The backbone of a moving column, up which a cutter arm climbs. x runs right, y rearward and z up from the lower front right corner of the column's cover.

- End plates at z 10 and 969: M6 at (x, y) = (−138, 122), (−72, 141), (−14, 141), (−31, 112). Two 4 mm dowels align the top one at x −130 and −70, y 121.
- Guide rail, 20 wide, 876 long: middle at x −31 and z 527, back at y 105, M5 every 60 mm. It must be straight.
- Screw bearing block, 76 wide: back at y 115, M5 at x −132 and −72, z 161. Motor plate, as wide: M5 at x −134.5 and −69.5, z 86.
- Rear cover's inside: y 149.
- Cables enter from behind through a 25 mm hole at x −40, z 72. Their drag chain is held beside it: M4 at x −67 and −13.
- Bracket of the arm's cable chain, on the left side: M4 at y 122, z 471 and 483.
- Shroud of the motor's coupling: back at y 115, M4 at x −132 and −72, z 121.5.
- Two limit switches, on the rail's face: M3 at x −58, z 79 and 91, 906 and 918.
- The arm twists the rail with 88 N m.
- The column travels, so weight counts. 150 a year.

Light, stiff against twisting, and 144 m a year: that suits an extrusion with two closed cells, in 6063-T6. At 140 mm wide with outer walls of mostly 2.5 mm it weighs about 5 kg; the same outline in solid metal would weigh 14.

An extrusion isn't straight enough for a rail, so the faces carry 1 mm or more of stock and are milled after sawing. The rail lies at y 105 against a shoulder 3 mm high at x −21. Bearing block and motor plate lie at y 115 against a step at x −64. All of these are cut in one set-up. The screw's upper bearing sits in the top plate, so the holes for that plate's dowels are placed from the same faces; only then do screw and rail run parallel.

Thin walls hold no threads, so the section has bosses inside. Behind the rail's screws the metal is 14 mm thick, and the end plates' M6 threads run 18 mm deep into solid corners and bosses. One is shorter: at the top, behind the rail, a hole drilled 21 mm like the others would break 1.5 mm into the rail's uppermost screw hole. There the thread is 15 mm deep and its drilling 17, which leaves 2.5 mm of metal between the holes, and 1 mm at the drill's point. The plate's screw reaches 14.5 mm in. With only 2 mm drilled beyond the thread, this hole needs a bottoming tap.

The model, in build123d:

```python
"""Spine."""

from build123d import *

RIGHT, LEFT, REAR, FRONT, UP, DOWN = (1, 0, 0), (-1, 0, 0), (0, 1, 0), (0, -1, 0), (0, 0, 1), (0, 0, -1)
SIDES = (-1, 1)
PITCH = {3: 0.5, 4: 0.7, 5: 0.8, 6: 1.0}  # ISO metric coarse threads
DOWEL_TIGHT = 3.99
DOWEL_IN = 7
SKIN = 1.0  # thickness of the column's covers
LIFT_STROKE = (-670, 0)  # the arm's travel, from its highest place
LIFT_TRIP = 2
BLOCK_T = 20
BLOCK_LIP = 4
BLOCK_BOLT_X = 30
RAIL_PITCH = 60
SWITCH_HOLES = (-4, -16)
SWITCH_EYE = 16  # a switch senses here, 1 from a block's steel flank
BLOCK_STEEL = {15: 39.4, 20: 50.5}
COLUMN_AT = (-264, -336, 168)
COLUMN_D = 150
COLUMN_H = 981
PLATE_T, FLOOR_Z = 12, -2
SPINE_Z = (FLOOR_Z + PLATE_T, COLUMN_H - PLATE_T)
SPINE_X, SPINE_STEP, RAIL_LAND, SCREW_LAND, SPINE_BACK, SPINE_WALL = (-146, -6), -64, 105, 115, COLUMN_D - SKIN, 2.5
RAIL_SHOULDER, SPINE_STOCK = 3, 1  # both lands, the rail's shoulder, the step and the ends are milled
TOP_DOWELS = [(x, 121, SPINE_Z[1]) for x in (-130, -70)]
SPINE_PORTS = [(-138, 122), (-72, 141), (-14, 141), (-31, 112)]
PORT_AT, PORT_D = (-40, 72), 25  # x, z of the cables' way in
LIFT_X, LIFT_AXIS_H, LIFT_SHOULDER = -102, 31, 167
LIFT_Y = SCREW_LAND - LIFT_AXIS_H
SERVO_Z = 80
SERVO_BOLT_X = 32.5
SHROUD_Z = (SERVO_Z + PLATE_T + 0.5 - LIFT_SHOULDER, BLOCK_LIP - BLOCK_T - 0.5)
SHROUD_SCREWS = [(i * BLOCK_BOLT_X, -LIFT_AXIS_H, sum(SHROUD_Z) / 2) for i in SIDES]
LIFT_RAIL_X = -31
LIFT_RAIL_Z = 527
RAIL_EDGE = LIFT_RAIL_X + 20 / 2
LIFT_RAIL_HOLES = [(LIFT_RAIL_X, RAIL_LAND, LIFT_RAIL_Z + k * RAIL_PITCH) for k in range(-7, 8)]
LIFT_BLOCK_Z = (808, 911)
LIFT_SWITCHES = [((-58, RAIL_LAND, round(z + end + j * (BLOCK_STEEL[20] / 2 + LIFT_TRIP)) - SWITCH_EYE), UP) for j, z, end in zip(SIDES, LIFT_BLOCK_Z, LIFT_STROKE)]
LIFT_SWITCH_HOLES = [(p[0], RAIL_LAND, p[2] + s) for p, _ in LIFT_SWITCHES for s in SWITCH_HOLES]
LIFT_CHAIN_Z = (489, 824, 464)
LIFT_CHAIN_FIXED = [(-159, 50, LIFT_CHAIN_Z[0] - dz) for dz in (6, 18)]
CHAIN_BRACKET_SCREWS = [(SPINE_X[0], SPINE_PORTS[0][1], p[2]) for p in LIFT_CHAIN_FIXED]
FEED_CHAIN_BOLT_X = 27


def at(point, z=UP, x=None):
    """The place with its origin at point and its z axis along z."""
    return Plane(origin=point, x_dir=x or (RIGHT if abs(z[0]) < 0.01 else UP), z_dir=z).location


COLUMN = Pos(*COLUMN_AT)
LIFT_SCREW = COLUMN * at((LIFT_X, LIFT_Y, LIFT_SHOULDER), UP, LEFT)


def spot(place, point=(0, 0, 0)):
    """Where a point of a placed piece lies."""
    return [round(v, 3) for v in (place * Pos(*point)).position]


LOW = (Align.CENTER, Align.CENTER, Align.MIN)


def block(xs, ys, zs, mode=Mode.ADD):
    with Locations((sum(xs) / 2, sum(ys) / 2, sum(zs) / 2)):
        Box(abs(xs[1] - xs[0]), abs(ys[1] - ys[0]), abs(zs[1] - zs[0]), mode=mode)


def pegs(points, way, d, length, mode=Mode.ADD):
    with Locations(*[at(p, way) for p in points]):
        Cylinder(d / 2, length, align=LOW, mode=mode)


def holes(points, way, d, depth):
    pegs(points, way, d, depth, Mode.SUBTRACT)


def tapped(points, way, d, depth):
    """Blind threads, drilled three pitches deeper."""
    holes(points, way, d, depth)
    holes(points, way, d - PITCH[d], depth + 3 * PITCH[d])


def outline(points, plane=Plane.XY):
    """A polygon; a third number rounds that corner."""
    flat = [tuple(p[:2]) for p in points]
    turn = sum(a[0] * b[1] - b[0] * a[1] for a, b in zip(flat, flat[1:] + flat[:1]))
    with BuildSketch(plane) as sketch:
        Polygon(*(flat if turn > 0 else flat[::-1]), align=None)
        for p in points:
            if len(p) > 2 and p[2]:
                fillet(sketch.vertices().sort_by_distance((p[0], p[1], 0))[0], p[2])
    return sketch.sketch


def spine_section():
    """Outline and two cells of the extrusion, with a boss behind each row of threads."""
    (left, right), w, step = SPINE_X, SPINE_WALL, SPINE_STEP
    back = SPINE_BACK - w
    raw, face = SCREW_LAND - SPINE_STOCK, RAIL_LAND - RAIL_SHOULDER
    outside = [(left, raw), (step - SPINE_STOCK, raw), (step - SPINE_STOCK, face), (right, face), (right, SPINE_BACK), (left, SPINE_BACK)]
    screw_cell = [(left + w, 129), (-125, 129), (-125, SCREW_LAND + w), (-77, SCREW_LAND + w), (-77, 126), (step - w, 126), (step - w, 134), (-79, 134), (-79, back), (left + w, back)]
    rail_cell = [(step + w, RAIL_LAND + 5), (-38, RAIL_LAND + 5), (-38, 119), (-24, 119), (-24, RAIL_LAND + w), (right - w, RAIL_LAND + w), (right - w, 134), (-21, 134), (-21, back), (step + w, back)]
    return outside, [screw_cell, rail_cell]


outside, cells = spine_section()
with BuildPart() as spine:
    extrude(outline(outside, Plane.XY.offset(SPINE_Z[0])), amount=SPINE_Z[1] - SPINE_Z[0])
    for cell in cells:
        extrude(outline(cell, Plane.XY.offset(SPINE_Z[0])), amount=SPINE_Z[1] - SPINE_Z[0], mode=Mode.SUBTRACT)
    block((SPINE_X[0], SPINE_STEP), (0, SCREW_LAND), SPINE_Z, Mode.SUBTRACT)  # bearing block and servo plate lie against the step
    block((SPINE_STEP, RAIL_EDGE), (0, RAIL_LAND), SPINE_Z, Mode.SUBTRACT)  # the rail lies against its shoulder
    tapped([(x, y, SPINE_Z[0]) for x, y in SPINE_PORTS], UP, 6, 18)
    tapped([(x, y, SPINE_Z[1]) for x, y in SPINE_PORTS[:3]], DOWN, 6, 18)
    for d, depth in ((6, 15), (5, 17)):  # M6, cut with a bottoming tap: the rail's uppermost screw hole lies close below
        holes([(*SPINE_PORTS[3], SPINE_Z[1])], DOWN, d, depth)
    holes(TOP_DOWELS, DOWN, DOWEL_TIGHT, DOWEL_IN + 1)
    holes(LIFT_RAIL_HOLES, REAR, 5, 14)  # M5
    holes(LIFT_SWITCH_HOLES, REAR, 3, 5)  # M3
    for x, z in ((BLOCK_BOLT_X, LIFT_SHOULDER + BLOCK_LIP - BLOCK_T / 2), (SERVO_BOLT_X, SERVO_Z + PLATE_T / 2)):
        holes([(LIFT_X + i * x, SCREW_LAND, z) for i in SIDES], REAR, 5, 14)  # M5
    holes([spot(COLUMN.inverse() * LIFT_SCREW, p) for p in SHROUD_SCREWS], REAR, 4, 14)  # M4
    tapped(CHAIN_BRACKET_SCREWS, RIGHT, 4, 9)
    tapped([(PORT_AT[0] + i * FEED_CHAIN_BOLT_X, SPINE_BACK, PORT_AT[1]) for i in SIDES], FRONT, 4, 9)
    holes([(PORT_AT[0], SPINE_BACK, PORT_AT[1])], FRONT, PORT_D, SPINE_BACK - RAIL_LAND)

result = spine.part
```
